- Two of these hold a pair of clockwork plates parallel, so that a camshaft and a lever shaft run true between them.
- Plates: 1.5 mm brass, inner faces 61.4 mm apart. Each has a round 4 mm reamed hole on the pillar's axis.
- The outer faces of the plates must stay clear of the pillar itself.
- Load: up to 25 N across the pair, at one plate, when someone presses on the figure's arm.
- Room: a cam sweeps to within 6.2 mm of the pillar's axis.
- The plates must come apart with hand tools for cleaning, and go back in the same place.
- Dry rooms, with oil about.
- Yearly need: 80.

Length and squareness matter most here, so the pillar is turned from 5 mm drawn brass bar, with 61.4 mm between its shoulders. At 5 mm it leaves 3.7 mm to the cam. Half of the 25 N, taken as if only one end were fixed, gives 12.5 × 61.4 / 11.5 = 67 MPa at the tapped end, which free-cutting brass stands.

A 3.96 mm spigot at each end locates the plate in its 4 mm hole, so the plates return to the same place after cleaning. The spigots are 1.3 mm long in 1.5 mm plates. They stop 0.2 mm short of the outer face, so a screw head clamps the plate against the shoulder and does not bottom on the spigot.

Each end is tapped M2.5, 7 mm deep, which is more than a 5 mm screw needs.

CAD program (CadQuery, mm):

```python
"""Long pillar."""

import cadquery as cq

PLAY = 0.04
EDGE = 0.2
PLATE_T = 1.5
INNER_Y, CAM_PLATE_Y = 32.5, -30.4  # places along the pillar's axis: the outer face of one plate, and the inner face of the other
PILLAR_D, SPIGOT_D, SPIGOT_L, PILLAR_SCREW, PILLAR_THREAD_L = 5, 4, 1.3, 2.5, 7


def drilled(d, depth):
    """A hole with the drill's point."""
    return (
        cq.Workplane("XZ")
        .polyline([(0, 0), (d / 2, 0), (d / 2, depth), (0, depth + 0.3 * d)])
        .close()
        .revolve(360, (0, 0, 0), (0, 1, 0))
    )


LONG_PILLAR_L = INNER_Y - PLATE_T - CAM_PLATE_Y
length = LONG_PILLAR_L

spigots = (
    cq.Workplane("XY", origin=(0, 0, -SPIGOT_L))
    .circle((SPIGOT_D - PLAY) / 2)
    .extrude(length + 2 * SPIGOT_L)
    .faces("|Z")
    .edges()
    .chamfer(EDGE)
)
hole = drilled(PILLAR_SCREW, PILLAR_THREAD_L)

pillar = (
    cq.Workplane("XY")
    .circle(PILLAR_D / 2)
    .extrude(length)
    .union(spigots)
    .cut(hole.translate((0, 0, -SPIGOT_L)))
    .cut(hole.mirror("XY").translate((0, 0, length + SPIGOT_L)))
)

result = pillar
```
